The rotor joins a prosthetic hand to its forearm and lets it turn. Distances are from the seam between them, + toward the elbow; angles from the hand's back, palm up.

- Hand: a round seat of 44.3 mm, 8 mm deep. At 140° and 220° it has lips that face the fingers at -4.35, each beside an 18.8° wide way in, with room to a radius of 24.15. M3 screws enter radially at -4.5, at 0 and ±70°.
- Forearm: a plain bush, bore 26.2, from 1.5 to 14.7. A stop groove, radii 18.7 to 22.3, from 0.3 to 4, 204° long and centred at -90°, for 184° of turn.
- Lock wheel: lies on the rotor at 14.7, 4 thick, bore 16. It has three 4.3 x 6.3 slots at 60°, 180° and 300°, centred at radius 8.5, and 2.4 mm holes between them at radius 10.5, for 2.2 x 13 tapping screws. It is 30 mm across and bears on the bush's end, which keeps the rotor from pulling out.
- Ten wires pass through, tied near 31.
- Loads: 8.2 N m bending, 80 N pull, 2.4 N m twist.
- 60 a year.

Bending governs. A journal of 26 mm with a 16 mm bore sees 8,200 / 1,480 = 5.5 MPa nominal, which sintered PA12 bears. I build it lying on its side, so the layers run along the journal instead of across it, and give the root a 1.5 mm fillet, just where the bush ends.

A 44 mm spigot fills the hand's seat. Two lugs, 3.5 mm thick and 18° wide, catch behind the lips, and three radial M3 inserts lock the turn. A stop lug 20° wide leaves 184° of the 204° groove.

Three dogs drive the lock wheel: 2.4 N m at about 9 mm is some 90 N per dog. They have 0.15 mm of play a side, but in the wheel's 2.4 mm holes the screws have only 0.1 mm and would take the twist first. So I ask the wheel's designer to open those holes to 2.8 mm, which the screws' 4 mm heads still cover: the screws then have 0.3 mm a side, and the dogs take the twist. The screws hold the hand in, since the wheel hangs on the bush: 80 N of pull is 27 N each. Bending asks more of them: the rotor has 0.3 mm of end play and tilts through it before the journal jams in the bush, so the wheel's rim, 15 mm out, and the spigot's face, only 18.7 mm out on the other side where the stop groove lies under its rim, take 8,200 / 33.7 = 243 N, at worst nearly all on one screw. With the pull that is some 270 N; 7 mm of full thread in PA12, at 25 MPa in shear, holds about π x 2.2 x 7 x 25 = 1,200 N. One dog runs on as a horn to 36 mm, with a waist at 31 mm for the cable tie. On the hand's side the bore opens as a funnel, so the wires bend gently.

The part in build123d (millimetres):

```python
"""Wrist rotor. Z runs from the seam toward the elbow, X toward the back of the hand."""

from build123d import *

RUN = 0.3  # by which the dogs end below the wheel's face
LEAD_IN = 0.4
SMALL_PILOT = 1.7
M3_INSERT = 4
INSERT_L = 4
SPIGOT_D, SPIGOT_L, JOURNAL_D, WRIST_BORE = 44, 8, 26, 16
HAND_SCREWS, HAND_SCREW_X = (-70, 0, 70), -4.5  # angles from +X
BAYONETS = (140, 220)
BAYONET_HALF = 9
BAYONET_R = (21, 24)
BAYONET_X = -4.5
WHEEL_X = 14.7
WHEEL_T = 4
WHEEL_SCREW_R = 10.5
WHEEL_SCREWS, DOG_R, DOG_W = (0, 120, 240), 10.5, 6
LUG_R = (19, 22)
LUG_HALF = 10
LUG_L = 3.5
FUNNEL, JOURNAL_FILLET = [(17, -SPIGOT_L), (14.5, -5), (WRIST_BORE / 2, -1.5)], 1.5  # radius, z: the cable's way leaves 4.2 of wall at the journal's root
HORN_END, HORN_TIE = 36, 31  # the rotor's horn, to which the cable is tied
UP = (Align.CENTER, Align.CENTER, Align.MIN)
X = Vector(1, 0, 0)


def aim(point, way):
    """A frame at a point, with its Z along a way."""
    return Location(Plane(Vector(point), z_dir=Vector(way)))


def outline(points, radius=0, grow=0):
    with BuildSketch(mode=Mode.PRIVATE) as shape:
        with BuildLine():
            Polyline(*points, close=True)
        make_face()
        if shape.faces()[0].normal_at().Z < 0:
            add(-shape.faces()[0], mode=Mode.REPLACE)
        if radius:
            fillet(shape.vertices(), radius)
        if grow:
            offset(amount=grow)
    return shape.sketch_local


def block(x0, x1, y0, y1, z0, z1):
    return Solid.make_box(x1 - x0, y1 - y0, z1 - z0, Plane((x0, y0, z0)))


def post(frame, diameter, start, end):
    """A cylinder along a frame's Z."""
    return frame * Solid.make_cylinder(diameter / 2, end - start, Plane.XY.offset(start))


def sector(radii, start, end, half_angle):
    """Part of a ring about Z, centred on +X."""
    face = Plane.XZ * outline([(radii[0], start), (radii[1], start), (radii[1], end), (radii[0], end)]).faces()[0]
    return Solid.revolve(face, 2 * half_angle, Axis.Z).rotate(Axis.Z, -half_angle)


with BuildPart() as rotor:
    with BuildSketch():
        Circle(SPIGOT_D / 2)
    extrude(amount=-SPIGOT_L)
    add([Rot(0, 0, a) * sector(BAYONET_R, -SPIGOT_L, BAYONET_X, BAYONET_HALF) for a in BAYONETS])
    chamfer(rotor.edges().filter_by(GeomType.LINE).filter_by(lambda edge: abs(edge.center().Z - BAYONET_X) < 0.01), LEAD_IN)
    chamfer(rotor.faces().sort_by(Axis.Z)[0].edges(), LEAD_IN)
    Cylinder(JOURNAL_D / 2, WHEEL_X, align=UP)
    chamfer(rotor.faces().sort_by(Axis.Z)[-1].edges(), LEAD_IN)
    fillet(rotor.edges().filter_by(GeomType.CIRCLE).filter_by(lambda edge: abs(edge.radius - JOURNAL_D / 2) < 0.01).sort_by(Axis.Z)[0], JOURNAL_FILLET)
    add(sector(LUG_R, 0, LUG_L, LUG_HALF))
    with BuildSketch(Plane.XY.offset(WHEEL_X)):  # dogs that turn the lock wheel
        with PolarLocations(DOG_R - 2, len(WHEEL_SCREWS), 180):
            Rectangle(4, DOG_W)
    extrude(amount=WHEEL_T - RUN)
    add(block(-DOG_R, 4 - DOG_R, -DOG_W / 2, DOG_W / 2, WHEEL_X, HORN_END))
    with Locations((-DOG_R, 0, HORN_TIE)):  # a waist for the tie
        with GridLocations(0, DOG_W, 1, 2):
            Box(10, 1.6, 3.5, mode=Mode.SUBTRACT)
    with BuildSketch(Plane.XZ):  # a funnel for the cable
        add(outline([(0, -SPIGOT_L), *FUNNEL, (WRIST_BORE / 2, HORN_END), (0, HORN_END)]))
    revolve(axis=Axis.Z, mode=Mode.SUBTRACT)
    with Locations((0, 0, WHEEL_X)):
        with PolarLocations(WHEEL_SCREW_R, len(WHEEL_SCREWS)):
            Hole(SMALL_PILOT / 2, 10)
    add([post(Rot(0, 0, a) * aim((SPIGOT_D / 2, 0, HAND_SCREW_X), X), M3_INSERT, -INSERT_L - 1, 1) for a in HAND_SCREWS], mode=Mode.SUBTRACT)

result = rotor.part
```
